Three inductive switches under a press loader's beam must see where the carriage is: one in mid-travel, one for each end. They look down, with a range of 5 mm. The target for them rides on the ball-nut bracket, whose flat steel top is 44 mm long in the direction of travel and lies 7 mm under the switches' faces; the nut's flange beside it ends level with that top. The carriage works 250 mm each way from the middle. An end switch has to trip 3 mm beyond that and stay made until the carriage has crushed its buffer, 353 mm from the middle. The end switches can be placed to suit the target. Expect oil and 1.25 m/s. One per machine, 300 a year.

Length is the point of this part. From the trip at 253 mm to the crushed buffer at 353 mm the carriage goes 100 mm, and the switch must see steel all that way; otherwise the control could take a carriage on its stop for a free one. I make the strip 110 mm long, 10 mm more than that.

It overhangs the 44 mm bracket by 33 mm at each end, passing just over the nut's flange. At 5 mm thick it doesn't sag, and it leaves 2 mm of air under the switches, well inside their 5 mm range. It is 16 mm wide.

The switches need iron, so it is bright S235 flat bar, sawn to length, drilled in a jig and blackened against rust. Two M4 screws, 24 mm apart, hold it over the bracket. They are countersunk, because a raised head would use up the 2 mm gap.

CAD program (OpenSCAD, mm):

```openscad
// Traverse dog.

$fn = 96;

CLEARANCE_4 = 4.5;
COUNTERSINK_4 = 9;  // ISO 10642
DOG_W = 16;
DOG_H = 5;
DOG_SCREWS = [-12, 12];
TRAVERSE_DOG_L = 110;
eps = 0.01;

// A countersunk through hole, its mouth at z = h.
module countersunk_hole(d, mouth, h) {
    sink = (mouth - d) / 2;

    translate([0, 0, -eps])
        cylinder(d = d, h = h + 2 * eps);
    // The cone keeps its 90 degree slope past the face.
    translate([0, 0, h - sink])
        cylinder(d1 = d, d2 = mouth + 2 * eps, h = sink + eps);
}

difference() {
    translate([-TRAVERSE_DOG_L / 2, -DOG_W / 2, 0])
        cube([TRAVERSE_DOG_L, DOG_W, DOG_H]);
    for (x = DOG_SCREWS)
        translate([x, 0, 0])
            countersunk_hole(CLEARANCE_4, COUNTERSINK_4, DOG_H);
}
```
